Design the seal for a 3.95 mm hardened steel rod that slides 2.1 mm through the top of a grease valve. It sits in a 10 mm bore. Taking the shoulder at the bottom of that bore as zero, a flat leather washer closes the space at 4.5 mm; the shoulder has a 7 mm hole through which NLGI 2 grease arrives. Pressure swings between nothing and 517 bar with every use, always from the shoulder's side, and the seal must also hold when it is low. Temperature runs from -10 to +50 °C. Fitters replace the seal by hand over the rod's end. The valves take 10,000 a year, with spares on top.

Pressure comes from one side only, so a lip seal suits: grease spreads the lips and tightens them as pressure rises. Nitrile rubber stands grease and this temperature range, and the ring is compression moulded between a cavity and a core that part along its axis.

The ring is 4 mm high, which leaves 0.5 mm free in the space. At low pressure the lips must seal by their own squeeze, so they stand 0.3 mm proud of the body of the ring, inside and outside. Free, they are 3.6 mm across in a gap of about 3.0 mm, a squeeze of 16%. Their ends are blunt, 0.7 mm wide, which moulds cleanly. A V-notch 2 mm deep lets the grease in between them, and the solid 2 mm behind it rests on the leather.

The part in CadQuery (millimetres):

```python
"""V-ring. Drawn free: its lips, toward the grease, stand into the rod and the bore.

z = 0 is at the ends of the lips, 0.5 mm above the shoulder when the ring rests on the leather.
"""

import cadquery as cq

GLAND_D = 10
ROD_HOLE = 4
V_RING_H, V_RING_FLARE, V_RING_LIP, V_RING_NOTCH = 4, 0.3, 0.7, 2

inner, outer = ROD_HOLE / 2, GLAND_D / 2
result = (
    cq.Workplane("XZ")
    .polyline([
        (inner - V_RING_FLARE, 0),
        (inner - V_RING_FLARE + V_RING_LIP, 0),
        ((inner + outer) / 2, V_RING_NOTCH),
        (outer + V_RING_FLARE - V_RING_LIP, 0),
        (outer + V_RING_FLARE, 0),
        (outer, V_RING_H),
        (inner, V_RING_H),
    ])
    .close()
    .revolve(360, (0, 0, 0), (0, 1, 0))
)
```
